- Locks a cabinet door: a quarter turn of the key swings it behind a fixed flange. Seen from the front, it hangs down when unlocked and turns anticlockwise to the flange on its right.
- Datum: the lock's axis, on this part's seat.
- Lock tail: 8 mm square, 1.8 mm long. An M4 screw with a 12 mm washer clamps the part on it.
- Flange: its edge is 17 mm from the axis and it runs outward from there. Its rear face lies 0.1 mm in front of the seat.
- The door may stand up to 1.5 mm too far out when the key is turned, and must be drawn in against two rubber buffers.
- At least 5 mm of lap when locked; clear of the flange when unlocked.
- Key torque at most 0.5 N m, which puts roughly 50 N on the part at the flange.
- 18 mm is free behind the seat. Dry rooms; 3,000 a year.

A flat cam would hit the flange's edge whenever the door stands proud, so this one needs a ramp. I laser cut it from 2 mm DC01 steel, bend the ramp on the brake, tumble it and zinc plate it. The 2 mm thickness stands 0.2 mm above the lock's tail, so the screw clamps the cam and not the tail.

The arm is 28 mm long, which laps the flange by 11 mm. Its leading edge is bent back 12 degrees over 7.5 mm, a rise of 7.5 × sin 12° = 1.56 mm, enough for the 1.5 mm. Unlocked, that edge faces the flange and reaches 13.5 mm from the axis, 3.5 mm short of it.

While the ramp draws the door in, the flange's edge bears on it at the arm's end, 22 mm beyond the washer's edge. With 50 N there, the section at the washer's edge is about 17 mm wide and sees 50 × 22 / (17 × 2² / 6) = 97 MPa, about 70% of DC01's least yield of 140 MPa. The square hole has 0.2 mm of play for the plating.

The part in FreeCAD (millimetres):

```python
"""Cam. Origin: the lock's axis. The ramp meets the side's flange first and draws the door onto its buffers."""

import math

import FreeCAD as App
import Part
from FreeCAD import Vector

CORNER_R = 3
TAIL = 8
CAM_T, CAM_L, CAM_HUB, CAM_EDGE, CAM_HOLE = 2, 28, 9.5, 5.5, TAIL + 0.2
RAMP_W, RAMP_L, RAMP_ANGLE, RAMP_BEND = 14, 7.5, 12, CAM_EDGE + 0.5  # on the cam's leading edge


def edge_at(shape, point):
    return min(shape.Edges, key=lambda edge: edge.CenterOfMass.distanceToPoint(point))


angle = math.radians(RAMP_ANGLE)
tip = (-RAMP_BEND - RAMP_L * math.cos(angle), CAM_T / 2 + RAMP_L * math.sin(angle))
across = (CAM_T / 2 * math.sin(angle), CAM_T / 2 * math.cos(angle))  # half the thickness, square to the ramp
mitre = CAM_T / 2 * math.tan(angle / 2)

plate = Part.makeBox(CAM_L, CAM_EDGE + CAM_HUB, CAM_T, Vector(0, -CAM_EDGE, 0))
plate = plate.fuse(Part.makeCylinder(CAM_HUB, CAM_T))
plate = plate.cut(Part.makeBox(CAM_HOLE, CAM_HOLE, CAM_T, Vector(-CAM_HOLE / 2, -CAM_HOLE / 2, 0)))

profile = Part.makePolygon([
    Vector(CAM_L, 0, 0),
    Vector(CAM_L, -RAMP_BEND - mitre, 0),
    Vector(CAM_L, tip[0] - across[0], tip[1] - across[1]),
    Vector(CAM_L, tip[0] + across[0], tip[1] + across[1]),
    Vector(CAM_L, -RAMP_BEND + mitre, CAM_T),
    Vector(CAM_L, 0, CAM_T),
    Vector(CAM_L, 0, 0),
])
ramp = Part.Face(profile).extrude(Vector(-RAMP_W, 0, 0))
# the bend: inside radius one thickness, outside radius two
bend_x = CAM_L - RAMP_W / 2
ramp = ramp.makeFillet(CAM_T, [edge_at(ramp, Vector(bend_x, -RAMP_BEND + mitre, CAM_T))])
ramp = ramp.makeFillet(2 * CAM_T, [edge_at(ramp, Vector(bend_x, -RAMP_BEND - mitre, 0))])

cam = plate.fuse(ramp).removeSplitter()
corners = [
    Vector(CAM_L - RAMP_W, tip[0], tip[1]),
    Vector(CAM_L, tip[0], tip[1]),
    Vector(CAM_L, CAM_HUB, CAM_T / 2),
]
cam = cam.makeFillet(CORNER_R, [edge_at(cam, corner) for corner in corners])

result = cam
Part.show(result)
```
